The turning face of a robot's hip and knee drives: a leg link is bolted to it, and the planet carrier drives it from behind. Take the front of the output bearing's inner ring as datum. That ring has a 70 mm bore; the carrier's face lies 2 mm behind the datum, and the link's face must be 12.5 mm in front. Six M6 screws run from the link into the carrier, and three 5 mm dowels go with them, all on a 54 mm circle: the screws 60° apart, the dowels 120° apart, each midway between two screws. They must also clamp the bearing's ring. The drive's housing leaves an 82 mm opening. On the axis, a steel tube, 12.6 mm outside and 10.3 mm inside, has to turn with the flange, and wires pass through it. Peak torque is 150 N m, with up to 2.9 kN across the axis. Demand is 2,400 a year.

Clamping comes first. A shoulder, 74 mm across, bears on the ring's front, and a 1.8 mm long spigot centres the flange in its bore. The carrier is 2 mm in, so a 0.2 mm gap stays between them and the screws' force goes through the ring.

I turn it from 7075 and drill the holes afterwards. The dowels are tight in it: at 150 N m each takes 150 / (3 × 0.027) = 1.85 kN, or 26 MPa against the hole over its 14.3 mm length.

The middle carries little, so a dish between the hub and the screws goes down to a 5 mm floor. It leaves 2.7 mm beside the screw holes. The hub stays full height, which gives the tube 12.8 mm of press fit and a 1.5 mm shoulder to stop on. The wires' mouth has a 0.8 mm chamfer.

CAD program (CadQuery, mm):

```python
"""Large output flange. The front of the bearing's inner ring is z = 2.5, the link's face z = -10 and the carrier's z = 4.5."""

import cadquery as cq

CLEAR = {2: 2.2, 2.5: 2.7, 3: 3.4, 4: 4.5, 5: 5.5, 6: 6.6}  # ISO 273
PRESS = 0.03
DOWEL_FIT = 0.02  # a locating dowel is tight in one piece and free in the other
CLAMP_GAP = 0.2  # between output flange and carrier, so that their screws bear on the bearing's inner ring
GRIND_STOCK = 0.1  # on the diameter

bearing = (70, 86, 8)  # crossed rollers: bore, outside, width
tube = (12.7, 1.2)  # stock diameter, wall
lip = 2.5
stand = 10  # of the output face over the mounting face
output = (6, 54, 5)  # thread, circle, dowel

tube_d = tube[0] - GRIND_STOCK
tube_bore = tube[0] - 2 * tube[1]

# Inner and outer radius, and floor.
hub, rim, floor = tube_d / 2 + 2, output[1] / 2 - 6, 5 - stand

# The cable tube is pressed into it, down to a shoulder.
seat, pilot, top, shoulder = (tube_d - PRESS) / 2, bearing[0] / 2, lip + 2 - CLAMP_GAP, 1.5 - stand

flange = (
    cq.Workplane("XZ")
    .polyline([
        (tube_bore / 2, 0.8 - stand),
        (tube_bore / 2 + 0.8, -stand),
        (pilot + 2 - 0.5, -stand),
        (pilot + 2, 0.5 - stand),
        (pilot + 2, lip),
        (pilot - 0.01, lip),
        (pilot - 0.01, top - 0.4),
        (pilot - 0.01 - 0.4, top),
        (rim, top),
        (rim, floor),
        (hub, floor),
        (hub, top),
        (seat + 0.4, top),
        (seat, top - 0.4),
        (seat, shoulder),
        (tube_bore / 2, shoulder),
    ])
    .close()
    .revolve(360, (0, 0, 0), (0, 1, 0))
)

output_holes = (
    cq.Workplane("XY", origin=(0, 0, -stand))
    .polarArray(output[1] / 2, 30, 360, 6)
    .circle(CLEAR[output[0]] / 2)
    .extrude(stand + lip + 2)
)
dowels = (
    cq.Workplane("XY", origin=(0, 0, -stand))
    .polarArray(output[1] / 2, 0, 360, 3)
    .circle((output[2] - DOWEL_FIT) / 2)
    .extrude(stand + lip + 2)
)

result = flange.cut(output_holes).cut(dowels)
```
